- End cover for one pivot of a tilting table. It keeps chips out of the bearing and stops the head from moving sideways away from it.
- Datum: outer face of the iron cheek that holds the bearing.
- Cheek: 170 mm bore; its top is rounded to 240 mm across.
- Pivot: steel, turning in that bore. Its end lies 8 mm inside the datum and is a ring from 120 to 170 mm. The cap is fixed to it and turns with it.
- Play between cap and cheek: 0.3 mm. The tilt is locked at the other side of the table, so this side must stay free.
- Load: up to 4.4 kN along the axis, from the tilt worm when the crank is forced against a stop.
- Hands and rags pass over it; coolant runs down it.
- 40 a year.

What matters is a gap of 0.3 mm that nobody has to set. The cap's spigot sits on the pivot's end and is 8.3 mm long, while the pivot lies 8 mm deep. The flange therefore stands 0.3 mm off the cheek. Spigot end and flange are plain turned faces, so the size is easy to hold.

The spigot is 167 mm, 1.5 mm clear of the cheek's bore all round when central, as the pivot and not the cap is the bearing. Nothing keeps it central: M12 screws in 13.5 mm holes let the cap drop 0.75 mm, so a 169 mm spigot, with only 0.5 mm all round, could come to rest in the bore and rub there. At 167 mm some 0.7 mm stays clear even with the cap at its lowest.

The flange is 222 mm across and overlaps the cheek by 26 mm. That hides the bearing and spreads 4.4 kN over some 15,000 mm², about 0.3 MPa.

Three M12 screws on 72 mm radius enter the middle of the pivot's ring and carry 1.5 kN each. Their heads are sunk 1 mm below the face, so nothing catches a hand or a rag. The part is turned from C45 in two chuckings and blackened.

The part in OpenSCAD (millimetres):

```openscad
/* Cap. */

$fn = 360;

END_PLAY = 0.3;
NEAR_T = 36;
JOURNAL_D = 170;
FLANGE_T = 12;
TRUNNION_L = 40;
CAP_D = 222;
CAP_T = 14;
CAP_SCREW_R = 72;
CAP_SPIGOT = FLANGE_T + NEAR_T - TRUNNION_L;

spigot_d = JOURNAL_D - 3;  // clears the bore even when the cap drops by the screws' play
edge = 1.5;
screw_d = 13.5;
counterbore_d = 21;
counterbore_depth = 13;
eps = 0.01;

module cap_body() {
    rotate_extrude()
        polygon([
            [0, -CAP_SPIGOT],
            [spigot_d / 2 - edge, -CAP_SPIGOT],
            [spigot_d / 2, -CAP_SPIGOT + edge],
            [spigot_d / 2, END_PLAY],
            [CAP_D / 2 - edge, END_PLAY],
            [CAP_D / 2, END_PLAY + edge],
            [CAP_D / 2, CAP_T - edge],
            [CAP_D / 2 - edge, CAP_T],
            [0, CAP_T]
        ]);
}

module screw_hole() {
    translate([0, 0, -CAP_SPIGOT - eps])
        cylinder(d = screw_d, h = CAP_T + CAP_SPIGOT + 2 * eps);
    translate([0, 0, CAP_T - counterbore_depth])
        cylinder(d = counterbore_d, h = counterbore_depth + eps);
}

difference() {
    cap_body();
    for (a = [0, 120, 240])
        rotate([0, 0, a])
            translate([CAP_SCREW_R, 0, 0])
                screw_hole();
}
```
